An intermediate gear in a robot's hand runs on a bearing that needs a fixed axle. The axle can be held at one end only, in the iron cover of the gear chamber. Heights are from the chamber's floor plate.

- Cover: boss face of Ø40 at 30, with a Ø25 reamed hole going 32 mm deeper.
- Bearing: 30 × 62 × 24, from 6 to 30. Its inner ring must not creep or slide, in any attitude of the hand.
- The gear's shoulder, Ø55 inside, surrounds the space below the bearing.
- Radial load at the bearing's middle: 4.1 kN at peak, reversing.
- The chamber is filled with grease and closed, with no access from outside.
- 20 a year.

With no access from outside, the pin has to hold itself and the bearing without a screw. It is pressed into the cover: Ø25.04 in the Ø25 hole, over 30 mm, which stops 2 mm short of the hole's full depth.

A Ø39 head, 4 mm thick, clamps the inner ring against the boss. It stays 2 mm above the floor plate and well inside the gear's Ø55 shoulder. The bearing's seat is 30.015, a light press that stops creep.

The seat is 23.5 mm long, 0.5 less than the bearing, because a ring may be up to 0.12 mm narrower than its 24. On a seat of the full 24 the step would then meet the boss first, and only the light press would keep the ring from sliding by that much. With the shorter seat, the head clamps even the narrowest ring while the step is still 0.38 mm short of the boss.

The load acts 12 mm from the boss, so the bending moment is 4.1 × 12 = 49 N m. In the Ø25 shank that makes 32 MPa, small for quenched and tempered 42CrMo4 even when it reverses.

Head, seat and shank are turned from one bar, 58 mm long in all. The two fits are then ground.

The part in FreeCAD (millimetres):

```python
"""Side idler pin. z = 0 is the free face of its head, 2 above the floor plate; +z points into the cover."""

import math

import FreeCAD as App
import Part
from FreeCAD import Vector

LEAD_IN = 1
GEAR_FIT = {25: 0.04, 35: 0.035, 60: 0.04, 65: 0.04, 95: 0.045, 170: 0.05}  # on the diameter: gears and pins that a press fit keeps in place
SIDE_PIN_D = 25
# steps of a turned piece from z = 0: (diameter, where the step ends)
SIDE_PIN_BLANK = [(39, 4), (30.015, 27.5), (SIDE_PIN_D + GEAR_FIT[SIDE_PIN_D], 58)]  # the seat is 0.5 shorter than the bearing, so that the head clamps a narrow ring too


def contour(steps):
    """The (radius, z) points of a turned outside, with each standing edge chamfered."""
    points, start = [], 0
    for k, (d, end) in enumerate(steps):
        rises = [(d - steps[j][0]) / 2 if 0 <= j < len(steps) else math.inf for j in (k - 1, k + 1)]
        first, last = (0 if rise <= 0 else LEAD_IN if rise > 3 and end - start > 4 else 0.5 for rise in rises)
        points += [(d / 2 - first, start)] * (first > 0) + [(d / 2, start + first), (d / 2, end - last)] + [(d / 2 - last, end)] * (last > 0)
        start = end
    return points


def length(blank):
    return blank[-1][1]


def turned(blank):
    points = [(0, 0)] + contour(blank) + [(0, length(blank)), (0, 0)]
    profile = Part.Face(Part.makePolygon([Vector(r, 0, z) for r, z in points]))
    return profile.revolve(Vector(0, 0, 0), Vector(0, 0, 1), 360)


blank = SIDE_PIN_BLANK

result = turned(blank)
Part.show(result)
```
